The brush roller of a robot vacuum lies in a tunnel that is open downwards. At the idle end something must carry its bearing, fill the tunnel against leaking air, and drop out with the roller for cleaning.

Datum: roller axis at the core's end face; z outward.

- Tunnel: half round of radius 21.5 mm above the axis; below it the legs flare by 0.3 mm each down to 13 mm under the axis, where a removable guard closes it.
- Bearing: 7 mm outside, 3 wide, from z 4 to z 7. Its inner ring and the 3 mm pin turn, and so does the roller's cap, whose boss, 5.1 mm across, reaches out to z 3.8.
- A felt washer 18 mm across and 1 thick is stuck on, from z 2.2 to z 3.2.
- The guard's two keepers stand at z 8.5, close to the tunnel's walls.
- About 3 N across the axis, 1,000 rpm, hair and dust.
- 100,000 a year; no tools for removal.

The tunnel gives the outline: a half round of 21.4 mm on legs that flare like the tunnel's. The 0.1 mm gap leaks little, and the flare frees the block as soon as it moves down. The flat foot rests on the guard.

ABS, moulded, is enough for 3 N. The block reaches from z 3.2, where the felt sticks to its flat face, to z 8.3, just short of the keepers, which stop it from sliding outward.

A solid block 5 mm thick would sink and lose its fit, so it is hollowed from the outer side. A 1.8 mm face and a rim of about 1.6 mm remain.

The bearing is pressed into a 6.96 mm seat in a boss 10.4 mm across. It stops on a shoulder 0.8 mm thick. The hole through that is 5.8 mm, so the shoulder touches only the outer ring and clears what turns.

The part in OpenSCAD (millimetres):

```openscad
// Roller end block. It fills the tunnel's end and carries the roller's bearing; z runs outward from the end of the roller's core.
// The roller's axis lies at x 8, y 20, and y points up.

$fn = 240;
eps = 0.01;

DRAFT = 0.5;
ROUND_DRAFT = 1;
ROLLER = [8, 20];
DECK_Z = 7;
TUNNEL_R = 21.5;

END_BLOCK = [3.2, 8.3];

// The flared legs below the half round, run a little way up into it.
module legs(r, foot) {
    drop = ROLLER[1] - foot;
    lap = 0.5;
    top = r - 0.3 * lap / drop;
    polygon([[-top, lap], [-r - 0.3, -drop], [r + 0.3, -drop], [top, lap]]);
}

// The section round the roller, a half round on flared legs, from z0 to z1 and narrowing by the draft.
module tunnel(r, foot, z0, z1, draft = ROUND_DRAFT) {
    depth = abs(z1 - z0);
    inset = depth * tan(draft);
    translate([ROLLER[0], ROLLER[1], z0])
        mirror([0, 0, z1 < z0 ? 1 : 0]) {
            rotate_extrude(angle = 180)
                polygon([[0, 0], [r, 0], [r - inset, depth], [0, depth]]);
            hull() {
                linear_extrude(eps) legs(r, foot);
                translate([0, 0, depth - eps])
                    linear_extrude(eps) offset(delta = -inset) legs(r, foot);
            }
        }
}

module rod(at, z0, z1, d) {
    translate([at[0], at[1], z0]) cylinder(d = d, h = z1 - z0);
}

// A drafted boss from its root z0 to its tip z1, where it is d across.
module post(at, z0, z1, d, draft = DRAFT) {
    translate([at[0], at[1], z0])
        cylinder(r1 = d / 2 + (z1 - z0) * tan(draft), r2 = d / 2, h = z1 - z0);
}

// A hole down from its mouth z0, with a lead-in.
module pilot(at, z0, z1, d, lead = 0.3) {
    rod(at, z1, z0 + eps, d);
    translate([at[0], at[1], z0 - lead])
        cylinder(r1 = d / 2, r2 = d / 2 + lead + eps, h = lead + eps);
}

difference() {
    union() {
        difference() {
            tunnel(TUNNEL_R - 0.1, DECK_Z, END_BLOCK[0], END_BLOCK[1]);
            tunnel(TUNNEL_R - 1.7, DECK_Z + 1.6, END_BLOCK[1] + eps, 5);
        }
        post(ROLLER, 4, 7, 10.4);
    }
    pilot(ROLLER, 7, 4, 6.96);
    rod(ROLLER, 3, 5, 5.8);
}
```
